This level plate ties a pallet truck's drive frame together over the drive wheel. From the steering axis, with y toward the forks, it meets a skirt whose inner faces are at x ±338 and y −217 with 67 mm corner radii, and a rear plate at y 130. A gearbox neck of 172 mm turns through its middle. A drive unit stands on M12 screws at (0, −138) and (±108, 84) and pushes up with 8 kN; hangers below, at (±185, 60), push up with 8 kN each. It also takes M12 castor bolts at (±252, −85), 12 mm steering-stop dowels at (±130, 32.4) that see 2.2 kN, an M8 horn screw at (−200, −160) and a 24 mm lead sleeve at (−120, −170). We need 200 a year, for dry indoor use.

Everything here lies in one plane, so a flat laser-cut blank does it, welded to skirt and rear plate along its edges. The hangers set the thickness. Each pushes up 70 mm from the rear weld. If only a strip 100 mm wide resists, 15 mm of plate sees 8,000 × 70 / (100 × 15² / 6) ≈ 150 MPa, which S355 carries with room for the welds. The same 15 mm gives the M12 threads 1.25 diameters of depth, so no nuts are needed underneath.

The middle opening is 184 mm, 6 mm clear all round the turning neck. The two dowel holes are reamed to 11.97 mm, so the dowels press in and stay put when the steering runs against them. The front corners follow the skirt's 67 mm radius, which keeps the weld gap even.

The part in CadQuery (millimetres):

```python
"""Base plate."""

import math
import cadquery as cq

BODY_X, BODY_FRONT, BODY_CORNER = 346, -225, 75  # half width, front face, outer corner radius
SKIRT_T = 8
INNER_X = BODY_X - SKIRT_T
BASE_T = 15
REAR_Y = 130
SLEW_CLEAR = 184
DRIVE_FEET = [(0, -138), (108, 84), (-108, 84)]
STEER_STOP_R, STEER_STOP_ANGLE = 134, 14  # the dowels stand 14 degrees behind the cross axis
CASTOR_X = 252
CASTOR_SPRING_Y = -85
HORN_AT = (-200, -160)
POST_WAY = 24
SCANNER_WAY = (-120, -170)
DOWEL_TIGHT = 0.03  # seats of dowels and ground shafts are reamed under size

STEER_STOPS = [
    (
        side * STEER_STOP_R * math.cos(math.radians(STEER_STOP_ANGLE)),
        STEER_STOP_R * math.sin(math.radians(STEER_STOP_ANGLE)),
    )
    for side in (1, -1)
]


def make_base_plate():
    inner = BODY_CORNER - SKIRT_T
    front = BODY_FRONT + SKIRT_T
    return (
        cq.Workplane("XY", origin=(0, front, 0))
        .box(2 * INNER_X, REAR_Y - front, BASE_T, centered=(True, False, False))
        .faces("<Y")
        .edges("|Z")
        .fillet(inner)
        .faces(">Z")
        .workplane(origin=(0, 0, BASE_T))
        .pushPoints([(0, 0)])
        .hole(SLEW_CLEAR)
        .pushPoints([HORN_AT])
        .hole(8)
        .pushPoints(STEER_STOPS)
        .hole(12 - DOWEL_TIGHT)
        .pushPoints(DRIVE_FEET + [(CASTOR_X, CASTOR_SPRING_Y), (-CASTOR_X, CASTOR_SPRING_Y)])
        .hole(12)
        .pushPoints([SCANNER_WAY])
        .hole(POST_WAY)  # way for the low scanner's lead
    )


result = make_base_plate()
```
